A service deck of 3 mm plate spans the gap between a portal's main beam and a cross member behind it. Short joists carry the plate there.

- The gap is 410 mm between the two vertical faces. Beam and cross member are hollow sections with level undersides; the cross member reaches up to the plate's underside, the beam 200 mm past it. The beam's edges are rounded to 20 mm, the cross member's to 10 mm.
- The cross member is 150 mm deep. Cables run under the deck, 24 mm below that member.
- Joists stand 1000 mm apart along the beam.
- One joist must carry a fitter with tools, 150 kg, on a single spot.
- The joints are permanent, and the deck is painted afterwards.
- 36 joists are needed a year.

Each joist is a plain length of 50 × 150 × 4 hollow section in S235, sawn square to 410 mm and welded at both ends. Standing upright, it has the depth of the cross member. The deck plate lies flat on both, and the undersides are level, so the cables below keep their 24 mm.

The load hardly matters over so short a span. 1.5 kN at the middle gives 1.5 × 410 / 4 = 154 N m, and with a section modulus of 51 cm³ that is about 3 MPa.

At each end only the joist's two upright edges are welded. The lower edges of beam and cross member are rounded, so the joist's bottom wall ends 8 to 20 mm short of the beam and 2 to 10 mm short of the cross member, too far for a fillet weld. Two welds 120 mm long with a 3 mm throat take the whole 1.5 kN at about 2 MPa in shear.

Those gaps let the hot air out of the tube. Should a welder fill them, a 4.5 mm hole in the underside does the same. There it collects no water from the deck.

The model, in build123d:

```python
"""Front joist. It lies along z, with its underside toward -y."""

from collections import namedtuple
from functools import cache
from build123d import *

X = (1, 0, 0)
Y = (0, 1, 0)
Z = (0, 0, 1)
NY = (0, -1, 0)
DOWN = (Align.CENTER, Align.CENTER, Align.MAX)
CENTRE = [(0, 0)]
CUT = Mode.SUBTRACT
Tube = namedtuple("Tube", "w h wall")  # EN 10219, corner radius 2 x wall


def seat(origin, z=Z, x=None):
    """The plane through origin that looks along z."""
    return Plane(origin, x_dir=x or (X if abs(z[0]) < 0.9 else Y), z_dir=z)


VENT = 4.5  # lets the air out if the tube is welded shut
EDGE_BREAK = 0.3  # on the cut edges of plates; most small ones are tumbled instead
POST_Y = 300
BEAM = Tube(200, 350, 10)
BEAM_FACE = -360
BEAM_BACK = BEAM_FACE + BEAM.w
MEMBER = Tube(100, 150, 5)
JOIST = Tube(50, 150, 4)
FRONT_BAY = (BEAM_BACK, POST_Y - MEMBER.w / 2)


def holes(face, spots, d, depth):
    with Locations(face), Locations(*spots):
        Cylinder(d / 2, depth, align=DOWN, mode=CUT)


def break_edges(piece, axis=Axis.Z):
    """Chamfers the outline and the openings of a flat plate on both sides, or the sawn ends of a length that lies along axis."""
    chamfer(piece.faces().filter_by(axis).edges(), EDGE_BREAK)


def length_of(tube, length):
    """A hollow section along z, about its middle."""
    with BuildSketch() as section:
        RectangleRounded(tube.w, tube.h, 2 * tube.wall)
        RectangleRounded(tube.w - 2 * tube.wall, tube.h - 2 * tube.wall, tube.wall, mode=CUT)
    extrude(section.sketch, amount=length / 2, both=True)


def vent(tube, z=0):
    holes(seat((0, -tube.h / 2, z), NY), CENTRE, VENT, tube.wall)


def plain_tube(tube, length, vented=True):
    with BuildPart() as piece:
        length_of(tube, length)
        if vented:
            vent(tube)
        else:
            break_edges(piece)
    return piece.part


@cache
def make_front_joist():
    return plain_tube(JOIST, FRONT_BAY[1] - FRONT_BAY[0])


result = make_front_joist()
```
